We need the leg of a motorcycle's side stand, 2,000 a year. It is used sixty times a day, in all weathers.

Datum: the pivot axis, stand down.
- The leg passes through a 20 mm cross hole in the pivot shaft's head, which is 32 mm in diameter.
- It ends on a 6 mm foot pad, 60 mm long sideways. The pad's underside is centred 62 mm ahead, 177 mm below and 149 mm outboard of the cross hole. It tilts 12 degrees, outer edge up, to lie flat when the machine leans.
- The stand swings 110 degrees, until the leg points straight back. One 12 mm stop pin serves both ends. It stands 28 mm from the pivot, 35 degrees above the raised leg.
- The return spring hooks on an 8 mm pin in the leg, 70 mm from the pivot.

The road pushes up with 780 N.

A single bent bar avoids any joint in the loaded length. I use 20 mm round S355, which fills the shaft's cross hole and welds to shaft and pad.

The bar runs 28 mm past the pivot. Raised, the long side rests against the stop pin; lowered, this short tail swings round and meets the same pin from its other side. From the pivot the leg runs straight for the spring's pin, then bends outboard and ends flat along the pad, which gives the weld its length. The bends have a 40 mm radius, two diameters.

The spring's pin is welded on, because a hole for it would cut the fibres that bend most. The road's push makes about 88 N·m there, and an 8 mm hole would leave 320 mm³ to take it: 275 MPa, below the 345 MPa at which 20 mm S355 yields. A rider sitting on the parked machine would take it past that: 1,000 N on a seat 780 mm up, leaning 12 degrees, adds about 590 N at the pad, which is 275 mm from the wheels' line, and would bring the hole to some 480 MPa. So the bar stays whole, and the pin is an 8 mm post of S355, 20 mm long with its neck for the spring 12 mm out, welded to the leg's outboard face, which the road's push squeezes. A 3 mm fillet round its foot stays clear of the spring. The whole bar has 785 mm³ there, and the same rider brings it to about 200 MPa. The first bend works hardest: the rider makes about 170 N·m there, and its inner side takes 23% more than a straight bar would, about 265 MPa. The leg is powder coated after welding.

The part in FreeCAD (millimetres), with its post welded on:

```python
"""Stand leg, drawn raised.

The origin is on the road below the rear axle, in the machine's middle plane;
x runs ahead, y outboard and z up. The pivot axis is at x = 432, z = 234.
"""

import FreeCAD as App
import Part
from FreeCAD import Vector
from math import cos, radians, sin, tan


def polar(start, length, angle):
    return start[0] + length * cos(radians(angle)), start[1] + length * sin(radians(angle))


def at(point, y=0):
    """A point (x, z) of the side view, in space."""
    return Vector(point[0], y, point[1])


def bent_path(points, radius):
    """A wire through the points, with its corners rounded."""
    edges = []
    start = points[0]
    for before, corner, after in zip(points, points[1:], points[2:]):
        back = (before - corner).normalize()
        ahead = (after - corner).normalize()
        half = back.getAngle(ahead) / 2
        inward = (back + ahead).normalize()
        arc_start = corner + back * (radius / tan(half))
        arc_middle = corner + inward * (radius / sin(half) - radius)
        arc_end = corner + ahead * (radius / tan(half))
        edges.append(Part.LineSegment(start, arc_start).toShape())
        edges.append(Part.Arc(arc_start, arc_middle, arc_end).toShape())
        start = arc_end
    edges.append(Part.LineSegment(start, points[-1]).toShape())
    return Part.Wire(edges)


THICK = 6
FOOT_PIVOT = (432, 234)
FOOT_ROD = 20
FOOT_Y = 120
STAND_SWING = 110
LEAN = 12
POST_D = 8
POST_L = 20
NECK_AT = 12  # from the leg's face to the middle of the neck
NECK_D = 5
NECK_W = 3
BEND = 40
STAND_POST = polar(FOOT_PIVOT, 70.2, 180)
STAND_FOOT = (
    App.Placement(at(FOOT_PIVOT), App.Rotation(Vector(0, 1, 0), STAND_SWING))
    * App.Placement(at(FOOT_PIVOT) * -1, App.Rotation())
    * App.Placement(Vector(0, 0, 0), App.Rotation(Vector(1, 0, 0), LEAN))
    * App.Placement(Vector(494, 275, 0), App.Rotation())
)  # swung down, it lies flat on the road

points = [
    *(at(polar(FOOT_PIVOT, s, 180), FOOT_Y) for s in (-28, 102)),
    *(STAND_FOOT.multVec(Vector(0, y, THICK + FOOT_ROD / 2)) for y in (-35, 25)),
]
path = bent_path(points, BEND)

profile = Part.Wire(Part.Circle(points[0], Vector(-1, 0, 0), FOOT_ROD / 2).toShape())
leg = path.makePipeShell([profile], True, False)

# The post is drawn on into the leg, as the weld fills the gap under its edges
outboard = Vector(0, 1, 0)
post = Part.makeCylinder(POST_D / 2, FOOT_ROD / 2 + POST_L, at(STAND_POST, FOOT_Y), outboard)
neck_start = at(STAND_POST, FOOT_Y + FOOT_ROD / 2 + NECK_AT - NECK_W / 2)
neck = Part.makeCylinder(POST_D, NECK_W, neck_start, outboard).cut(
    Part.makeCylinder(NECK_D / 2, NECK_W, neck_start, outboard)
)

result = leg.fuse(post.cut(neck))
Part.show(result)
```
